- Covers the body and arms of a palm-sized four-rotor RC craft. It must be easy to see in grass and lift off for repair.
- Datum: craft's centre, ground at z = 0, nose to +x, in mm.
- The lower shell meets it at z = 14. On each flank the joint dips to z = 10 at x = 4.3, between x = −7.6 and 7.4.
- Screws, 1.4 × 5, rise from z = 10 at (15, 0) and (−3, ±12), into 3 mm sockets starting at z = 11.
- Motors, 7 across, stand at (±32, ±32). On each one's flank side is a pocket 2.55 wide, centred at x = ±32.3, its wall 4.9 from the axis, with a ledge facing down at z = 8.6 and a window to the outside under it.
- Lamps, 51.2 out on the diagonals, end at z = 12.5 and mustn't rise.
- The flight board under the canopy has its top at z = 15, and ears 3.2 across at (1.2, ±10.8) with screw heads up to z = 15.5. Its own lamps must show beside the nose. Its power leads lie in a comb at x = −15.7, 0.9 thick and open at its top, z = 16.3, and must stay in it.
- Motor and lamp wires run along each arm, in combs 2.8 wide that rise to z = 15.1.
- Propellers sweep above z = 24.
- Crashes: 37 g from 1 m.
- 200,000 a year. Moulds: outside slides only.

A light cover with this much shape, at 200,000 a year, is injection moulded. I choose ABS because it is tough, flexes enough for hooks and takes red paint. The canopy wall is 1 mm and the crown stays at z = 20.6, clear of the propellers.

Three 2.8 mm bosses reach down into the sockets, with 1.1 mm pilots for the screws. At each motor a collar with a 7.1 mm bore slips over the can, and a hook drops into the pocket. The hook is 2.4 mm wide, tapers from 0.9 to 0.6 mm and catches the ledge by 0.45 mm. All four barbs face the flanks, so one slide on each side forms two.

A 0.95 mm pin ends 0.25 mm above each lamp and stops it rising. The eye openings beside the nose run straight up, so the cavity forms them without a slide. A fall onto one pod can still break an arm.

The part in CadQuery (millimetres):

```python
"""Upper shell."""

import math
import cadquery as cq

MOTOR_PITCH = 64
REACH = MOTOR_PITCH / math.sqrt(2)
ARM_ANGLES = (45, -45, -135, 135)
CLOCKWISE = (True, False, True, False)
SEAM = 14
DRAFT = 1
RIB_DRAFT = 0.7
LEAD_IN = 0.3
FAR = 70
CANOPY_BASE, CANOPY_WALL, CANOPY_STEPS = 9, 1, 28
CANOPY = [(-31.8, 1.7, 13.2, 2.2), (-31.2, 2.5, 14.9, 2.3), (-29.8, 3.7, 16.1, 2.5), (-27, 5.6, 17.3, 2.7), (-22.5, 8.2, 18.7, 2.8),
          (-17, 11.1, 19.9, 2.8), (-11, 13.5, 20.5, 2.8), (-4, 15, 20.6, 2.8), (3, 15.2, 20.1, 2.8), (8.5, 13.8, 19.3, 2.9),
          (12.5, 11.1, 18.3, 3.1), (15.8, 8.7, 17, 3.1), (18.4, 6.8, 15.7, 3), (20.1, 5, 14.3, 2.8), (20.9, 3.7, 12.8, 2.5)]
RIDGE_BASE = 12
RIDGE = [(5, 1.6, 19.5, 2), (10, 2.4, 19.2, 2), (15, 2.5, 17.9, 2), (18.7, 2.2, 16.1, 2), (20.8, 1.6, 14.6, 2), (21.9, 1, 13.4, 2)]
CHEEK = [(-7.6, SEAM), (4.3, 10), (7.4, SEAM)]  # the seam dips on each flank
EYE, EYE_CORNER, EYE_SILL = [(10.6, 8.5), (12, 9.7), (14.2, 7.4), (11.8, 7.2)], 0.4, 15
ROOT_BLEND = 2
ARM_BASE = 13.5
ARM = [(12, 3.5, 17.4, 2.6), (17, 3.3, 17.1, 2.6), (22, 3.05, 16.9, 2.6), (27, 2.8, 16.75, 2.6), (31, 2.7, 16.75, 2.5), (35, 2.95, 17, 2.3),
       (38.5, 3.8, 17.4, 2.1), (42, 5.1, 18, 2.1), (45.5, 5.9, 18.2, 2.1), (48.5, 5.6, 17.9, 2.1), (51.2, 4.1, 17.2, 2.1), (53.2, 2.1, 16, 2.1), (54.5, 0.4, 14.4, 2.1)]
CHANNEL = [(11, 2.6, 16.4, 2.7), (17, 2.4, 16.15, 2.7), (22, 2.15, 15.95, 2.7), (27, 1.9, 15.8, 2.7), (31, 1.8, 15.75, 2.7), (35, 2, 15.65, 3),
           (38.5, 2.8, 15.55, 3.5), (42, 4.1, 15.45, 4), (45.5, 4.9, 15.35, 4), (48.5, 4.6, 15.25, 4), (51, 3.1, 15.15, 3.5), (52.4, 1.7, 15, 3), (53.1, 0.6, 14.5, 2.6)]
DISH_START, DISH_FLOOR, DISH_SLOPE, DISH_RADIUS = 27, 16.85, 1.8, 20
COLLAR_D, COLLAR_FROM, COLLAR_TOP, COLLAR_EDGE = 9, 15.5, 17.3, 0.4
COLLAR_BORE = 7.1  # slips over the 7 mm motor can
HOOK_ANGLE, HOOK_SIDE, HOOK_WIDE, HOOK_FACE, HOOK_ROOT, HOOK_TIP, HOOK_BLEND = 45, -0.3, 2.4, 4.85, 0.9, 0.6, 0.35
LEDGE = 8.6
LEDGE_PLAY = 0.1
BARB, BARB_HIGH, BARB_LAND = 0.5, 1.6, 0.2  # it catches by 0.45, and strains the hook by 1.4 % on its way in
LAMP_X = 51.2
LAMP_TIP = 8
LAMP_LONG = 4.5
KEEPER_D, KEEPER_LONG, KEEPER_PLAY = 0.95, 2.7, 0.25  # pin in the pod cap that keeps the lamp down
PILOT_D = 1.1
LOW_HEAD_HIGH = 0.5
SHELL_SCREWS, PILOT_FLOORS = [(15, 0), (-3, 12), (-3, -12)], (16.9, 15.5, 15.5)  # each pilot ends 0.5 past the tip or more
BOSS_D = 2.8
BOSS_END = 11
BOARD_THICK = 0.8
BOARD_UNDER = SEAM + 0.2
BOARD_TOP = BOARD_UNDER + BOARD_THICK
BOARD_SCREWS = [(1.2, 10.8), (1.2, -10.8)]
EAR_D = 3.2
EAR_ROOM = 0.25
COMB_X = -15.7
COMB_THICK = 0.9
COMB_TOP = 16.3


def arch(x, half, crown, fullness, base, skirt=0.0):
    """A section across x: flat on its base, arched to the crown, its flanks leaning in for draft. A skirt carries the flanks on below the base."""
    rise = crown - base
    lean = math.tan(math.radians(2 * DRAFT)) * min(abs(rise), 4 * half)
    fine = []
    for k in range(401):
        across, up = math.cos(k * math.pi / 400), math.sin(k * math.pi / 400) ** (2 / fullness) if 0 < k < 400 else 0
        fine.append(cq.Vector(x, (half - lean * up) * math.copysign(abs(across) ** (2 / fullness), across), base + rise * up))
    if skirt:
        fine = [fine[0] + cq.Vector(0, lean / rise, -1) * skirt, *fine, fine[-1] + cq.Vector(0, -lean / rise, -1) * skirt]
    run, count = steps([p.toTuple() for p in fine]), 16 if skirt else 12
    points = [fine[0]]
    for k in range(1, count):
        s = run[-1] * k / count
        i = next(i for i in range(len(fine) - 1) if run[i + 1] > s)
        points.append(fine[i] + (fine[i + 1] - fine[i]) * ((s - run[i]) / (run[i + 1] - run[i])))
    points.append(fine[-1])
    flanks = [cq.Vector(0, -lean, way * rise).normalized() * (run[-1] / count) for way in (1, -1)]
    curve = cq.Edge.makeSpline(points, tangents=flanks, parameters=list(range(count + 1)), scale=False)
    return cq.Wire.assembleEdges([curve, cq.Edge.makeLine(fine[-1], fine[0])])


def arches(rows, base, skirt=0.0):
    return [arch(*row, base, skirt) for row in rows]


def loft(sections):
    return cq.Workplane(obj=cq.Solid.makeLoft(sections))


def steps(points):
    run = [0]
    for a, b in zip(points, points[1:]):
        run.append(run[-1] + math.dist(a, b))
    return run


def faired(rows, count):
    """Rows at even steps on a spline through the given ones, so that their loft doesn't ripple."""
    sizes = cq.Edge.makeSpline([cq.Vector(*row[:3]) for row in rows])
    fullness = cq.Edge.makeSpline([cq.Vector(s, row[3], 0) for s, row in zip(steps([row[:3] for row in rows]), rows)])
    return [(*sizes.positionAt(k / count).toTuple(), fullness.positionAt(k / count).y) for k in range(count + 1)]


def canopy_sections(inset=0.0):
    tail, nose = CANOPY[0][0], CANOPY[-1][0]
    return arches([(x + inset * (tail + nose - 2 * x) / (nose - tail), half - inset, crown - inset, n) for x, half, crown, n in faired(CANOPY, CANOPY_STEPS)], CANOPY_BASE - inset)


def downward(z):
    return cq.Workplane(cq.Plane((0, 0, z), (1, 0, 0), (0, 0, -1)))


def side_view(points):
    """An outline in x and z, to be extruded across y."""
    return cq.Workplane("XZ").polyline(points).close()


def cones(r, end_r, high, z, spots):
    """Upright cones that stand at height z on the given spots."""
    cone = cq.Solid.makeCone(r, end_r, high)
    return cq.Workplane(origin=(0, 0, z)).pushPoints(spots).eachpoint(lambda loc: cone.moved(loc), True)


def drafted(d, long):
    """The radius that a boss or hole of diameter d has gained so far along the pull."""
    return d / 2 + long * math.tan(math.radians(DRAFT))


def on_arms(body):
    shape = body.val()
    return cq.Workplane().add([shape.moved(cq.Location((0, 0, 0), (0, 0, 1), angle)) for angle in ARM_ANGLES])


def handed(body):
    """A copy on each arm, mirrored on those that turn anticlockwise, so that an arm's +y is always towards the flank."""
    shape = body.val()
    other = shape.mirror("XZ")
    return cq.Workplane().add([(shape if cw else other).moved(cq.Location((0, 0, 0), (0, 0, 1), angle)) for angle, cw in zip(ARM_ANGLES, CLOCKWISE)])


def at_hook(body):
    return body.translate((0, HOOK_SIDE, 0)).rotate((0, 0, 0), (0, 0, 1), HOOK_ANGLE).translate((REACH, 0, 0))


def pilot_hole(deep):
    """The hole for a thread-forming screw, with its lead-in, from z = 0 upward."""
    r = PILOT_D / 2
    return side_view([(0, 0), (r + 0.2, 0), (r, LEAD_IN), (r - 0.06, deep), (0, deep)]).revolve(360, (0, 0, 0), (0, 1, 0))


def arm_skin():
    dish = (
        cq.Workplane(cq.Plane((DISH_START, 0, DISH_FLOOR), (0, 1, 0), (1, 0, -math.tan(math.radians(DISH_SLOPE)))))
        .moveTo(0, DISH_RADIUS)
        .circle(DISH_RADIUS)
        .extrude(REACH)
    )
    return loft(arches(ARM, ARM_BASE, ARM_BASE - CANOPY_BASE)).cut(dish).union(collar())


def collar():
    ring = cones(COLLAR_D / 2 + 0.1, COLLAR_D / 2 - 0.1, COLLAR_TOP - COLLAR_FROM, COLLAR_FROM, [(REACH, 0)])
    return ring.edges(">Z").fillet(COLLAR_EDGE)


def arm_room():
    """The channel under an arm and the bore for the can, which leave the root of the hook standing."""
    r, roof = COLLAR_BORE / 2, COLLAR_FROM + 0.2
    bore = side_view([(0, SEAM + 0.5), (r + LEAD_IN, SEAM + 0.5), (r + LEAD_IN, roof - 0.4), (r, roof + 0.1), (r, COLLAR_TOP - LEAD_IN), (r + 0.2, COLLAR_TOP + 0.1), (0, COLLAR_TOP + 0.1)])
    bore = bore.revolve(360, (0, 0, 0), (0, 1, 0)).translate((REACH, 0, 0))
    root = cq.Workplane(origin=(HOOK_FACE - HOOK_ROOT, 0, SEAM - 1)).box(3, HOOK_WIDE, 4, centered=(False, True, False))
    return loft(arches(CHANNEL, ARM_BASE)).union(bore).cut(at_hook(root))


def hook():
    """A tapered leaf with a blended root. Its catch is square but for the draft; a fingernail frees it through the window under the pocket's ledge."""
    tip, end, heel = HOOK_FACE + BARB, LEDGE - BARB_HIGH, LEDGE - LEDGE_PLAY
    catch = heel - BARB * math.tan(math.radians(DRAFT))
    snap = (
        cq.Workplane("XZ")
        .moveTo(HOOK_FACE + HOOK_BLEND, SEAM)
        .lineTo(HOOK_FACE - HOOK_ROOT, SEAM)
        .lineTo(HOOK_FACE - HOOK_TIP, end)
        .lineTo(HOOK_FACE - 0.1, end)
        .lineTo(tip, catch - BARB_LAND)
        .lineTo(tip, catch)
        .lineTo(HOOK_FACE, heel)
        .lineTo(HOOK_FACE, SEAM - HOOK_BLEND)
        .tangentArcPoint((HOOK_FACE + HOOK_BLEND, SEAM), relative=False)
        .close()
        .extrude(HOOK_WIDE, both=True)
        .intersect(downward(SEAM).rect(FAR, HOOK_WIDE).extrude(SEAM, taper=RIB_DRAFT))
    )
    return at_hook(snap)


def canopy_room():
    """The hollow of the canopy, relieved over the board's ears, round its three bosses and the bulkhead that keeps the power leads in their comb."""
    ears = cones(EAR_D / 2 + EAR_ROOM + 0.1, EAR_D / 2 + EAR_ROOM - 0.1, BOARD_TOP + LOW_HEAD_HIGH + EAR_ROOM - SEAM, SEAM, BOARD_SCREWS)
    bosses = cones(BOSS_D / 2, BOSS_D / 2 + 0.15, 9, BOSS_END, SHELL_SCREWS)
    webs = (
        downward(SEAM + 5)
        .pushPoints([(x, y + math.copysign(2, y)) for x, y in SHELL_SCREWS[1:]])
        .rect(BOSS_D - 0.8, 4)
        .extrude(12, taper=DRAFT)
    )
    bulkhead = cq.Workplane(origin=(COMB_X, 0, COMB_TOP + 0.2)).rect(COMB_THICK, FAR).extrude(6, taper=-RIB_DRAFT)
    return loft(canopy_sections(CANOPY_WALL)).union(ears).cut(bosses).cut(webs).cut(bulkhead)


def eye_holes():
    """The two openings beside the nose through which the board's lamps shine."""
    hole = cq.Workplane(origin=(0, 0, EYE_SILL)).polyline(EYE).close().extrude(FAR).edges("|Z").fillet(EYE_CORNER)
    return hole.union(hole.mirror("XZ"))


def is_root(edge):
    middle = edge.positionAt(0.5)
    return edge.geomType() == "BSPLINE" and middle.z > SEAM + 1 and 12 < math.hypot(middle.x, middle.y) < 20


shell = loft(canopy_sections()).union(on_arms(arm_skin()))
# the arms flow out of the canopy
shell = shell.edges().filter(is_root).fillet(ROOT_BLEND)
below_seam = side_view([(-FAR, SEAM), *CHEEK, (FAR, SEAM), (FAR, -FAR), (-FAR, -FAR)]).extrude(FAR, both=True)
shell = (
    shell.union(loft(arches(RIDGE, RIDGE_BASE)))
    .cut(below_seam)
    .cut(canopy_room())
    .cut(handed(arm_room()))
    .cut(eye_holes())
)
# the bosses reach below the seam
shell = shell.union(cones(BOSS_D / 2, BOSS_D / 2 + 0.06, 3.6, BOSS_END, SHELL_SCREWS))
for spot, floor in zip(SHELL_SCREWS, PILOT_FLOORS):
    shell = shell.cut(pilot_hole(floor - BOSS_END).translate((*spot, BOSS_END)))
# arm snaps and lamp keepers
keeper = cones(KEEPER_D / 2, drafted(KEEPER_D, KEEPER_LONG), KEEPER_LONG, LAMP_TIP + LAMP_LONG + KEEPER_PLAY, [(LAMP_X, 0)])
shell = shell.union(handed(hook())).union(on_arms(keeper))

result = shell
```
